The trolley's sheet-metal cabinet needs a bottom. It stands on a flat deck over a welded frame and is held down through that bottom.

Inside its walls the cabinet measures 1,076 mm (x) by 496 mm (y); take the front left inner corner as the origin. The frame has M8 threads at x = 78, 458, 618 and 858, each at y = 33 and y = 463. A partition stands across the cabinet at x = 538, on the floor, and is welded tight all round. To its left are adhesive pumps on a base plate, about 30 kg in all, held by the four left-hand screws. To its right are the electrics.

Pumps leak sooner or later, and nothing may run out onto the deck or across to the electrics. Walls and partition are 2 mm steel sheet. 12 a year.

A leak has to stay in, so the floor is a shallow pan: 2 mm DC01, laser-cut and folded up 20 mm on all four sides. The upstands lie flat against the cabinet's walls. They give an overlap for welding and lift the seam off the bottom, where liquid would collect.

The pan measures 1,076 × 496 outside and so fills the space between the walls. Small notches at the corners let the four sides fold without tearing. They reach down to the bottom, so they have to be welded tight with the cabinet, or a leak would escape there.

The pumps' base plate is screwed down to the frame through the floor, so the sheet doesn't have to carry their 30 kg, and 2 mm matches the walls it is welded to. Eight 9 mm holes line up with the M8 threads in the frame. They lie in the bottom of the pan, so the screws have to be set in sealant to keep a leak in. DC01 folds cleanly and takes paint well.

The part in build123d (millimetres):

```python
"""Cabinet floor. The cabinet's front left inner corner lies at x = 82, y = -1018 here, and the pan's underside at z = 0."""

import math
from build123d import *

X, Y, Z = Vector(1, 0, 0), Vector(0, 1, 0), Vector(0, 0, 1)
CLEAR = {4: 4.5, 5: 5.5, 6: 6.6, 8: 9, 10: 11, 12: 13.5, 16: 17.5}  # ISO 273, medium


def grid(us, vs):
    return [(u, v) for u in us for v in vs]


CABINET_MEMBER_Y = (-985, -555)
CAB_X = (80, 1160)
CAB_Y = (-1020, -520)
CAB_T = 2
CAB_LAP = 20
WET_FLOOR_SPOTS, DRY_FLOOR_SPOTS = grid((160, 540), CABINET_MEMBER_Y), grid((700, 940), CABINET_MEMBER_Y)


def on_z(z, spots):
    return [Vector(x, y, z) for x, y in spots]


def facing(point, way, across=None):
    """The place at point whose z looks along way."""
    return Plane(origin=point, x_dir=across or (Y if abs(way.X) > 0.9 else X), z_dir=way).location


def front(y):
    """The upright plane at y, drawn in x and z; it looks toward -y."""
    return Plane.XZ.offset(-y)


def holes(points, way, d, depth, mode=Mode.SUBTRACT):
    """Holes into the face that looks along way."""
    with Locations(*[facing(point, way) for point in points]):
        Cylinder(d / 2, depth, align=(Align.CENTER, Align.CENTER, Align.MAX), mode=mode)


def fold(axis, span, corners, t):
    """Sheet t thick, bent through the corners of its middle line with an inside radius of t, and span long along axis."""
    plane = {"x": Plane.YZ.offset(span[0]), "y": front(span[1]), "z": Plane.XY.offset(span[0])}[axis]
    with BuildSketch(plane) as section:
        with BuildLine():
            FilletPolyline(*corners, radius=1.5 * t)
        trace(line_width=t)
    extrude(section.sketch, amount=span[1] - span[0], dir=plane.z_dir)


def inset(span, by):
    return span[0] + by, span[1] - by


def channel(span, back, rim, t):
    """Middle line of a U as wide as span outside, with its back's outer face at back and its edges at rim."""
    (a, b), middle = inset(span, t / 2), back + math.copysign(t / 2, rim - back)
    return [(a, rim), (a, middle), (b, middle), (b, rim)]


def cabinet_pan(face, rim):
    xs, ys = inset(CAB_X, CAB_T), inset(CAB_Y, CAB_T)
    fold("y", inset(ys, 2 * CAB_T), channel(xs, face, rim, CAB_T), CAB_T)
    fold("x", inset(xs, 2 * CAB_T), channel(ys, face, rim, CAB_T), CAB_T)


with BuildPart() as part:
    cabinet_pan(0, CAB_LAP)
    holes(on_z(CAB_T, WET_FLOOR_SPOTS + DRY_FLOOR_SPOTS), Z, CLEAR[8], CAB_T)

result = part.part
```
